Datum: the back face of the 3 mm floor that the contact passes through; "outward" is away from the plug's axis.
- Connects a cord's earth conductor to a socket sleeve.
- Sleeve: 10 mm contact, standing 66 mm beyond the floor's front face.
- Floor: 10.25 mm hole, countersunk at 90° to 11.2 mm across at the back face. Behind it, a pocket 17.25 mm across and 6 mm deep, with a flat 6.15 mm outward of the contact's axis.
- Cover: 17.25 mm bore, end wall at 35.4 mm. The contact should float slightly.
- Conductor: 13 to 21 mm², stripped 25 mm, from behind.
- Two M6 × 12 set screws come from outward at 17 and 28 mm, at 2.5 N m. They press a plate 7.2 mm wide and 0.46 mm thick, whose outer face travels from 1.6 mm outward to 3.65 mm inward of the axis.
- Damp air; 20,000 a year.

One piece from sleeve to conductor avoids a joint that could heat. Free-cutting brass conducts well enough and machines fast. It is turned from bar, then milled, drilled and tapped.

The front is 10 mm across with a tip rounded to 3 mm, which finds the sleeve. The barrel is 17 mm across and 35 mm long, so it floats by 0.4 mm. Its shoulder takes the pull on unplugging. A flat 6 mm off the axis, 7 mm long, fits the pocket and stops rotation.

The conductor's well is a slot, 8 × 10.5 mm and 26 mm deep, rather than a round hole: a centred plate then stays within 0.4 mm of the wall at each edge over its travel, and few strands can escape past it. The slot sits 1.25 mm inward, which leaves about 5 mm of thread for the screws. At 2.5 N m, or some 3,200 N a screw, that thread sees about 3,200 / (π × 5.4 × 5 × 0.75) = 50 MPa in shear.

The model, in FreeCAD:

```python
"""Earth pin."""

import math

import FreeCAD as App
import Part
from FreeCAD import Vector

WALL = 3
EARTH_D = 10
EARTH_L = 66
TIP_ROUND = 0.3  # of the diameter
BARREL_D, BARREL_L = 17, 35
WELL_W, WELL_H, WELL_L, WELL_X = 8, 10.5, 26, -1.25  # a slot, so that the pressure plate shuts the strands in over all its travel
FLAT_X, FLAT_L, EDGE = 6, 7, 0.5
TERMINAL_D = 6
TERMINAL_Z = (17, 28)


def line(a, b):
    return Part.makeLine(a, b)


def arc(a, b, c):
    return Part.Arc(a, b, c).toShape()


d = EARTH_D
length = EARTH_L

r, tip = BARREL_D / 2, -length - WALL

# Half section in XZ, turned about z
tip_r, root_r = TIP_ROUND * d, 0.4
k = math.sqrt(0.5)
p = [
    Vector(0, 0, tip),
    Vector(d / 2 - tip_r, 0, tip),
    Vector(d / 2, 0, tip + tip_r),
    Vector(d / 2, 0, -root_r),
    Vector(d / 2 + root_r, 0, 0),
    Vector(r - EDGE, 0, 0),
    Vector(r, 0, EDGE),
    Vector(r, 0, BARREL_L),
    Vector(0, 0, BARREL_L),
]
tip_mid = Vector(d / 2 - tip_r * (1 - k), 0, tip + tip_r * (1 - k))
root_mid = Vector(d / 2 + root_r * (1 - k), 0, -root_r * (1 - k))
section = Part.Wire([
    line(p[0], p[1]),
    arc(p[1], tip_mid, p[2]),
    line(p[2], p[3]),
    arc(p[3], root_mid, p[4]),
    line(p[4], p[5]),
    line(p[5], p[6]),
    line(p[6], p[7]),
    line(p[7], p[8]),
    line(p[8], p[0]),
])
part = Part.Face(section).revolve(Vector(0, 0, 0), Vector(0, 0, 1), 360)

# Well
w = WELL_W / 2
x0 = WELL_X - (WELL_H - WELL_W) / 2
x1 = WELL_X + (WELL_H - WELL_W) / 2
slot = Part.Wire([
    line(Vector(x0, -w, BARREL_L), Vector(x1, -w, BARREL_L)),
    arc(Vector(x1, -w, BARREL_L), Vector(x1 + w, 0, BARREL_L), Vector(x1, w, BARREL_L)),
    line(Vector(x1, w, BARREL_L), Vector(x0, w, BARREL_L)),
    arc(Vector(x0, w, BARREL_L), Vector(x0 - w, 0, BARREL_L), Vector(x0, -w, BARREL_L)),
])
part = part.cut(Part.Face(slot).extrude(Vector(0, 0, -WELL_L)))

# Rims of the barrel and the well
part = part.makeChamfer(EDGE, [e for e in part.Edges if e.CenterOfMass.z > BARREL_L - 0.01])

# Flat
part = part.cut(Part.makeBox(r, BARREL_D, FLAT_L, Vector(FLAT_X, -BARREL_D / 2, 0)))

# Terminal screws
for z in TERMINAL_Z:
    part = part.cut(Part.makeCylinder(TERMINAL_D / 2, BARREL_D, Vector(0, 0, z), Vector(1, 0, 0)))

result = part
Part.show(result)
```
